In a peptide synthesizer, this needle pierces the septum of an amino acid cartridge and carries the solution out. Heights are measured down from the needle's top end.

- The top butts on a shoulder in a 2.05 mm bore; a 1.2 mm passage leads on above.
- An O-ring 2 × 1 seals round it from 5.7 to 7 mm, and a clamp grips it from 7 to 19 mm.
- It is driven down 50 mm. The cartridge's septum then lies from 27 to 29 mm, and the lowest line of its floor at 66.5 mm.
- That floor rises at 30° to both sides; the cartridge is 10.7 mm thick inside. At most 0.3 ml may stay behind.
- When raised, the point must clear a plate at 72 mm.
- Thrust: up to 78 N, all on this needle.
- Contents: amino acids in N-methylpyrrolidone.
- 150 a year.

The seat and the O-ring call for 2 mm outside. Stainless 304 capillary tube comes in that size, so the part is only sawn, pointed, chamfered and deburred. A sharp outer edge at the top would nick the O-ring as the needle is pushed through it, so that edge has a chamfer of 0.2 mm, free of burrs.

The bore is 1 mm. It stays inside the 1.2 mm passage and leaves a 0.5 mm wall, of which 0.2 mm butts on the shoulder, between the passage and the chamfer. Below the clamp 46.7 mm stand free, which buckle at π² × 193,000 × 0.736 / (4 × 46.7²) = 160 N, twice the thrust.

The end is cut at 30° to the axis, so it slits the septum and takes no core. The tip lies 65.7 mm down, 0.8 mm above the cartridge's floor. Gas breaks in once the liquid falls below the top of the slanted mouth, 3.4 mm above the floor. What remains is about 3.4 × 5.8 × 10.7 = 210 mm³, or 0.2 ml. A square end would leave less but would core the septum.

The model, in CadQuery:

```python
"""Long needle."""

import math
import cadquery as cq


def sin(angle):
    return math.sin(math.radians(angle))


def cos(angle):
    return math.cos(math.radians(angle))


NEEDLE_D = 2
NEEDLE_BORE = 1
NEEDLE_LONG = (66, 39)
NEEDLE_BEVEL = 30
NEEDLE_LEAD = 0.2  # chamfer at the top, free of burrs, so that the O-ring isn't nicked


def ring(outer, inner, thick):
    return cq.Workplane("XY").circle(outer / 2).circle(inner / 2).extrude(thick)


long = NEEDLE_LONG[0]

# everything below the bevel, wider than the tube
rise = NEEDLE_D * cos(NEEDLE_BEVEL) / sin(NEEDLE_BEVEL)
below = (
    cq.Workplane("XZ")
    .polyline([
        (-NEEDLE_D, 2 - long - rise),
        (NEEDLE_D, 2 - long + rise),
        (NEEDLE_D, -long - 4),
        (-NEEDLE_D, -long - 4),
    ])
    .close()
    .extrude(NEEDLE_D, both=True)
)

tube = (
    ring(NEEDLE_D, NEEDLE_BORE, long + 2)
    .translate((0, 0, -long - 2))
    .cut(below)
    .faces(">Z")
    .edges(cq.selectors.RadiusNthSelector(-1))
    .chamfer(NEEDLE_LEAD)
)

result = tube
```
